A robotic mower's nose rolls on one free-swivelling wheel, and the fork joins that wheel to its upright steel stem. The wheel is 66 mm across and 30 mm wide, with a hub 32.2 mm long on a 6 mm axle, 33 mm above the lawn. The stem is 7.9 mm across, knurled near its lower end, with a shoulder at 85 mm above the lawn; above that height another part rides on the stem. Everything that swivels has to stay within 51 mm of the stem's axis. The castor bears 26 N at rest and about 130 N in any direction when it drops off a kerb, in wet grass and mud. 20,000 are needed a year.

The swing circle settles the trail. The wheel's radius leaves 51 - 33 = 18 mm, so I set the axle 16 mm behind the stem and keep 2 mm in hand. The wheel then follows without steering.

Two legs hang from a 4 mm crown, whose underside clears the wheel by 4 mm. They thin from 4.3 mm at the crown to 3.6 at the axle and leave about 0.4 mm beside each end of the hub. If one leg had to take 130 N sideways alone, its root would see 130 x 37 / 75 mm³ = 64 MPa. PA6-GF30 holds about 100 MPa when damp, so I choose that. A sharp inside corner between leg and crown would at least double the stress there, to 128 MPa or more, and the leg could crack. So both corners have a 2 mm radius: it brings the peak down to about 1.5 x 64 = 96 MPa and still clears the wheel.

The stem is pressed into 15 mm of bore, 0.06 mm under its size, so the knurl bites. Three gussets spread rearward from the boss, because the wheel's load acts behind the stem. The mould parts under the crown, and a pin from each side forms the axle's holes.

The part in CadQuery (millimetres):

```python
"""Castor fork."""

import cadquery as cq

DRAFT = 1
TRAIL = 16
CASTOR_R = 33
SOCKET_Z = 92
STEM_D = 7.9
STEM_Z = (70, 155)
COLLAR = (14, 2)
NECK = (10, 4)
NECK_Z = SOCKET_Z - 1 - COLLAR[1] - NECK[1]
FORK_Z = 74
FORK_IN = 16.5
FORK_OUT = 20.5
AXLE_BORE = 6.15
ROOT_R = 2  # inside corners between the legs and the crown


def plan(x0, x1, half, z, front_r, rear_r):
    """A rectangle with round corners, level at height z."""
    return (
        cq.Workplane("XY", origin=(0, 0, z))
        .moveTo(x0 + front_r, -half)
        .lineTo(x1 - rear_r, -half)
        .tangentArcPoint((rear_r, rear_r))
        .lineTo(x1, half - rear_r)
        .tangentArcPoint((-rear_r, rear_r))
        .lineTo(x0 + front_r, half)
        .tangentArcPoint((-front_r, -front_r))
        .lineTo(x0, front_r - half)
        .tangentArcPoint((front_r, -front_r))
        .close()
    )


def between(*rows):
    """The ruled solid through some level rectangles, each given as (z, x0, x1, y0, y1)."""
    wires = [
        cq.Wire.makePolygon([(x0, y0, z), (x1, y0, z), (x1, y1, z), (x0, y1, z)], close=True)
        for z, x0, x1, y0, y1 in rows
    ]
    return cq.Workplane(obj=cq.Solid.makeLoft(wires, True))


top = NECK_Z
fork = plan(-11, TRAIL + 11, FORK_OUT, FORK_Z - 4, 12, 1).extrude(4, taper=DRAFT)

rows = (
    (FORK_Z - 4, 1.5, TRAIL + 10, 0),
    (CASTOR_R, TRAIL - 7.5, TRAIL + 7.5, 0.35),
    (CASTOR_R - 7, TRAIL - 3.5, TRAIL + 3.5, 0.42),
)
leg = between(*((z, x0, x1, FORK_IN + k - 0.3, FORK_OUT - k) for z, x0, x1, k in rows))
fork = fork.union(leg).union(leg.mirror("XZ"))
fork = (
    fork.edges()
    .filter(
        lambda e: abs(e.Center().z - (FORK_Z - 4)) < 0.01
        and abs(abs(e.Center().y) - (FORK_IN - 0.3)) < 0.01
    )
    .fillet(ROOT_R)
)

boss = (
    cq.Workplane("XY", origin=(0, 0, FORK_Z - 1))
    .circle(15.6 / 2)
    .extrude(top - (FORK_Z - 1), taper=DRAFT)
)
fork = fork.union(boss)

rib = between((FORK_Z - 1, 6, 25, -1.4, 1.4), (top - 1, 6, 7.5, -1.2, 1.2))
for a in (-35, 0, 35):
    fork = fork.union(rib.rotate((0, 0, 0), (0, 0, 1), a))

stem = (
    cq.Workplane("XY", origin=(0, 0, STEM_Z[0]))
    .circle((STEM_D - 0.06) / 2)
    .extrude(top - STEM_Z[0])
)
axle = (
    cq.Workplane("XZ", origin=(TRAIL, 0, CASTOR_R))
    .circle(AXLE_BORE / 2)
    .extrude(30, both=True)
)

result = fork.cut(stem).cut(axle)
```
